- Core of a magnetic wheel that rolls on a steel pipe. It centres the wheel's stack and houses its bearings.
- Datum: the stack's inboard face; the stack is 15 mm thick.
- Two steel pole discs, bored 22.8, each with a recess in its outer face, 27.3 across and 2 deep.
- Between them a brittle ring magnet, 6 thick, bore 23 ±0.1. It must carry no radial load from this part, only the squeeze along the axis, and its flux must not be shorted.
- A cap, 27 across and 2 thick, lies in the outboard recess and must squeeze the stack. It has four M2 x 8 countersunk screws on an 18 mm circle.
- Two bearings 686 (6 x 13 x 5), side by side, outboard end at 12.7 mm. Only their outer rings, from 11.4 mm up, may touch this part.
- A fixed 10 mm spacer enters from inboard.
- Magnet pull 120 N, wet surroundings, 240 a year.

Steel would bridge the two pole discs and short the magnet, so the hub is aluminium 6061-T6, turned and then drilled and tapped for the cap.

A flange of 27 by 2 mm fills the inboard recess. The spigot is 22.76 mm: close in the discs' 22.8, and 0.14 mm smaller than the tightest magnet bore of 22.9, so the discs do the centring and the magnet floats. The hub ends at 12.7 mm, 0.3 short of the cap, which therefore clamps the stack and not the hub.

Both bearings press into one bore of 12.99 mm, against a lip bored 11.4 that clears the spacer by 0.7 mm all round. The M2 threads leave 1.5 mm of wall toward the bearings and 1.4 toward the discs. They are 7 mm deep, more than the screws reach.

CAD program (CadQuery, mm):

```python
"""Wheel hub. Aluminium, so that it doesn't short the magnet"""

import math
import cadquery as cq

PITCH = {2: 0.4, 3: 0.5, 4: 0.7, 5: 0.8}  # ISO coarse threads
LEAD = 0.3  # lead-in chamfer of bores and shaft ends
EDGE = 0.5  # chamfer round the spigot's outboard end
TIGHT = 0.01
POLE_T = 4.5
MAGNET_BORE = 23
MAGNET_T = 6
HUB_D = MAGNET_BORE - 0.2  # the pole discs' bore; the hub under it clears a sintered ring that is 0.1 under size
CAP_D = 27
CAP_T = 2
CAP_PCD = 18
CAP_SCREWS = 4
CAP_THREAD = 7
CAP_PLAY = 0.3
WHEEL_BEARING = (6, 13, 5, 8.2)  # 686: bore, outside, width, inner ring
HUB_LIP = 11.4
WHEEL_W = 2 * POLE_T + MAGNET_T
HUB_L = WHEEL_W - CAP_T - CAP_PLAY
HUB_SEAT = HUB_L - 2 * WHEEL_BEARING[2]


def polar(r, angle):
    return r * math.cos(math.radians(angle)), r * math.sin(math.radians(angle))


def tapped(body, places, m, depth, drilled=None):
    """A thread, and its core hole two pitches deeper unless a depth is given."""
    return (
        body.faces(">Z").workplane(origin=(0, 0, 0))
        .pushPoints(places).hole(m, depth)
        .faces(">Z").workplane(origin=(0, 0, 0))
        .pushPoints(places).hole(m - PITCH[m], drilled or depth + 2 * PITCH[m])
    )


def turned(*points):
    """A half section (radius, z) for revolving about Z."""
    return cq.Workplane("XZ").polyline(points).close()


CAP_PLACES = [polar(CAP_PCD / 2, 360 * k / CAP_SCREWS) for k in range(CAP_SCREWS)]

r, seat = HUB_D / 2 - 0.02, (WHEEL_BEARING[1] - TIGHT) / 2
hub = turned(
    (HUB_LIP / 2, 0), (CAP_D / 2, 0), (CAP_D / 2, CAP_T), (r, CAP_T), (r, HUB_L - EDGE), (r - EDGE, HUB_L),
    (seat + LEAD, HUB_L), (seat, HUB_L - LEAD), (seat, HUB_SEAT), (HUB_LIP / 2, HUB_SEAT),
).revolve(360, (0, 0, 0), (0, 1, 0))
hub = tapped(hub, CAP_PLACES, 2, CAP_THREAD)

result = hub
```
